Please design the ring round the second stage of an oil-sealed vane pump. Datum: shaft axis, y up.

On the axis a steel rotor, 55.92 mm across and 16.94 long, turns at 1,450 rpm with 0.03 mm free at each end. Its two vanes may reach out 8 mm; we need 20 cm³ a turn. Everything warms by 50 K.

Flat plates, top edge at y 49, close both ends. M6 screws pass at (±24, 42) and (±32, −35), 6 mm dowels at (±41, −14). Gas enters from the rear plate at (−22, 25). It leaves upward through a 35×15 mm flap, held by an M4 screw at x −11, which must lie under oil.

The front plate has 3 mm seats for sprung 5 mm balls, springs 8.4 mm long: ballast air at (30, 26.5), into the stage; oil feed at (36, 8), on to the rear plate; surplus oil at (45, −3), out to the right.

4,000 a year.

Sealing rests on the gap between rotor and bore. The bore is 64 mm, centred 4 mm below the shaft, which leaves 32 − 4 − 27.96 = 0.04 mm at the top. The largest pocket is about 6 cm² × 1.7 cm, twice a turn: 20 cm³.

I chose grey iron. The top of the bore is 28 mm from the shaft; in aluminium it would grow 28 × 50 × 0.0000115 = 0.016 mm more than the steel rotor, and widen that gap by 40%. The ring is sand-cast, bored, and ground to 17 mm.

- **Exhaust:** an 8 mm port opens into a well 36 mm wide, its floor at y 40. The end plates dam it, so oil stands over the flap.
- **Gas inlet:** a groove 10 mm deep in the rear face leads into the bore.
- **Ball valves:** three 6 mm pockets, 12 mm deep, hold balls and springs. Grooves lead ballast air to the bore and surplus oil to the right edge; a 3 mm hole takes the feed to the rear.

CAD program (build123d, mm):

```python
"""Second stator."""

from collections import namedtuple
from math import radians, tan
from build123d import *

Holes = namedtuple("Holes", "kind d depth points level out pitch", defaults=("+Z", 0))
Groove = namedtuple("Groove", "width depth start end level out", defaults=("+Z",))
Band = namedtuple("Band", "corners level out")  # an O-ring's groove round clockwise (x, y, radius) corners
WAYS = {"+X": (1, 0, 0), "-X": (-1, 0, 0), "+Y": (0, 1, 0), "-Y": (0, -1, 0), "+Z": (0, 0, 1), "-Z": (0, 0, -1)}
COARSE = {4: 0.7, 5: 0.8, 6: 1, 8: 1.25}
UP, DOWN = (Align.CENTER, Align.CENTER, Align.MIN), (Align.CENTER, Align.CENTER, Align.MAX)
CUT = Mode.SUBTRACT
RING_W = 2.5
RING_DEPTH = 1.5
SEAT_LEAD = 0.8
SEAT_ANGLE = 30
DRAFT = 0.6
BORE = 64
OFFSET = 4
SECOND_L = 17
BLOCK_HALF, BLOCK_BOTTOM, DECK, DECK_STOCK = 51, -49, 50, 2.5
WELL_W, WELL_FLOOR, VALVE_X = 36, 40, 11
TIES = [(-24, 42), (24, 42), (32, -35), (-32, -35)]
DOWELS = [(-41, -14), (41, -14)]
TRANSFER_IN = (-22, 25)
BALLAST = (30, 26.5)
OIL_FEED = (36, 8)
OIL_SPILL = (45, -3)
BALL_D = 5
BALL_SEAT = 3
BALL_POCKET = 12


def through(t):
    """Tie screw and dowel holes of a piece of the block."""
    return [Holes("drill", 6.6, t + 1, TIES, t), Holes("ream", 6, t + 1, DOWELS, t)]


def valve_holes(length):
    return [Holes("drill", 8, 17, [(VALVE_X, length / 2)], WELL_FLOOR, "+Y"), Holes("tap", 4, 8.5, [(-VALVE_X, length / 2)], WELL_FLOOR, "+Y")]


SECOND_CUTS = [*through(SECOND_L), Holes("bore", BORE, SECOND_L + 1, [(0, -OFFSET)], SECOND_L), *valve_holes(SECOND_L),
               Groove(10, 10, TRANSFER_IN, (-18, 18), 0, "-Z"), Holes("flat", BALL_D + 1, BALL_POCKET, [BALLAST, OIL_FEED, OIL_SPILL], SECOND_L),
               Groove(3, 3, BALLAST, (27, 11), SECOND_L), Groove(3, 6, OIL_SPILL, (BLOCK_HALF + 1, OIL_SPILL[1]), SECOND_L),
               Holes("drill", BALL_SEAT, SECOND_L - BALL_POCKET + 1, [OIL_FEED], 0, "-Z")]


def spot(point, level, out):
    """A point of a face, in space."""
    k = "XYZ".index(out[1])
    return Vector(*point[:k], level, *point[k:])


def pilot(h):
    """Diameter and depth of the hole that is drilled first."""
    pitch = h.pitch or COARSE.get(h.d, 0)
    return {"tap": (round(h.d - pitch, 2), h.depth + 2 * pitch), "ream": (h.d - 0.2, h.depth + 1)}.get(h.kind, (h.d, h.depth))


def machine(cuts):
    """Cuts holes and grooves into the part that is being built."""
    for c in cuts:
        if isinstance(c, Band):
            add(Pos(0, 0, c.level) * swept(c.corners, Face.make_rect(2 * RING_DEPTH, RING_W)), mode=CUT)
            continue
        if isinstance(c, Groove):
            a, b = Vector(c.start), Vector(c.end)
            with BuildSketch(Plane.XY.offset(c.level)) as slot:
                SlotCenterPoint((a + b) / 2, b, c.width)
            extrude(slot.sketch, -c.depth * WAYS[c.out][2], mode=CUT)
            continue
        with Locations(*[Plane(spot(p, c.level, c.out), z_dir=WAYS[c.out]) for p in c.points]):
            if c.kind == "ring":
                add(Pos(0, 0, -c.depth) * ring(c.d - 2 * RING_W, c.d, c.depth), mode=CUT)
            else:
                for d, depth in {(c.d, c.depth), pilot(c)}:
                    Cylinder(d / 2, depth, align=DOWN, mode=CUT)
            if c.kind == "seat":
                Cone(c.d / 2, c.d / 2 + SEAT_LEAD * tan(radians(SEAT_ANGLE)), SEAT_LEAD, align=DOWN, mode=CUT)


def cornered(corners):
    """A face within clockwise (x, y, radius) corners."""
    with BuildSketch() as s:
        Polygon(*[c[:2] for c in corners[::-1]], align=None)
        for x, y, r in corners:
            fillet(s.vertices().sort_by_distance((x, y, 0))[0], r)
    return s.sketch


def swept(corners, section):
    """A section led once round an outline."""
    path = cornered(corners).wire()
    with BuildPart() as p:
        sweep(Plane(path @ 0, (0, 0, 1), path % 0) * section, path)
    return p.part


def drafted(outline, z0, z1, angle=DRAFT, edge=0, plane=Plane.XY):
    """Each face of an outline drawn from z0 to z1, narrowing by the draft angle, its far edge rounded."""
    solids, axis = [], Axis(plane.origin, plane.z_dir * (z1 - z0))
    for face in outline.faces():
        with BuildPart() as p:
            extrude(plane.offset(z0) * face, abs(z1 - z0), dir=axis.direction)
            draft(p.faces().sort_by(axis)[1:-1], Plane(plane.offset(z0).origin, z_dir=axis.direction), angle)
            if edge:
                fillet(p.faces().sort_by(axis)[-1].edges(), edge)
        solids += p.solids()
    return solids


def block_blank(t, stock=0, stator=False):
    top = DECK + DECK_STOCK if stator else DECK - 1
    with BuildSketch() as outline:
        with Locations((0, (top + BLOCK_BOTTOM) / 2)):
            Rectangle(2 * BLOCK_HALF, top - BLOCK_BOTTOM)
        fillet(outline.vertices().group_by(Axis.Y)[0], 28)
        fillet(outline.vertices().group_by(Axis.Y)[-1], 5)
    return drafted(outline.sketch, -stock, t + stock, 1.1)


def ring(bore, outside, length):
    with BuildPart() as p:
        Cylinder(outside / 2, length, align=UP)
        Hole(bore / 2)
    return p.part


t = SECOND_L
cuts = SECOND_CUTS
stator = True

with BuildPart() as p:
    add(block_blank(t, stator=stator))
    if stator:  # the plates dam the well, so that the valve lies under oil
        with Locations((0, DECK + 10, 0)):
            Box(3 * BLOCK_HALF, 20, t, align=UP, mode=CUT)
        with Locations((0, WELL_FLOOR + 10, 0)):
            Box(WELL_W, 20, t, align=UP, mode=CUT)
    machine(cuts)

result = p.part
```
